The car's wiring has to pass the hot exhaust side of an engine without touching the manifold, and this part holds it there. The only fixing point is an M10 thread in the flat front end of the cylinder head, 51 mm outward from the head's middle and 96 mm above its lower face. The head's own edge reaches 80 mm out. Cable ties need places beyond that edge, from about 15 to 120 mm above the lower face, and one clip needs a 6 mm hole. Allow 50 N for the wiring on rough roads, with heat and salt; 60,000 a year.

All tie points can lie in the plane of the head's end, so a flat plate does the job without a bend. It is stamped from 3 mm DC01 in one blanking tool and painted dark grey.

An arm leads from the screw past the head's edge. There it splits into a short upper finger, ending 126 mm up, and a long lower one that ends 12 mm up. The fingers are 6 and 9 mm wide at their ends, narrow enough for ties and well above the 4.5 mm that 3 mm sheet needs for clean blanking. The 6 mm clip hole sits where they meet.

A single screw must also stop the plate from turning. At the lower tip, 50 N acts about 93 mm from the screw, or 4.7 Nm. Friction under an M10 head clamped with 15 kN resists about 15 Nm.

The part in CadQuery (millimetres):

```python
"""Wiring bracket."""

import cadquery as cq


def rounded(corners, t):
    """A plate of thickness t from its outline's corners (x, y, radius)."""
    plate = cq.Workplane("XY").polyline([c[:2] for c in corners]).close().extrude(t)
    for x, y, r in (c for c in corners if c[2]):
        plate = plate.edges("|Z").edges(cq.selectors.NearestToPointSelector((x, y, t / 2))).fillet(r)
    return plate


END_BOSS = (-51, 96)
BRACKET_T = 3


def bracket():
    """On the front end of the right head; it carries the car's wiring past the exhaust manifold."""
    bar = [(-84, 126, 2), (-90, 126, 2), (-104, 82, 30), (-97, 12, 3), (-88, 12, 3), (-93, 64, 2), (-81, 66, 3), (-81, 78, 2), (-64, 86, 0), (-40, 84, 6), (-40, 108, 6), (-66, 106, 0), (-92, 94, 2)]
    t = BRACKET_T
    body = rounded(bar, t)
    for spot, d in ((END_BOSS, 10.5), ((-92, 76), 6)):
        body = body.cut(cq.Workplane("XY").center(*spot).circle(d / 2).extrude(t))
    return body


result = bracket()
```
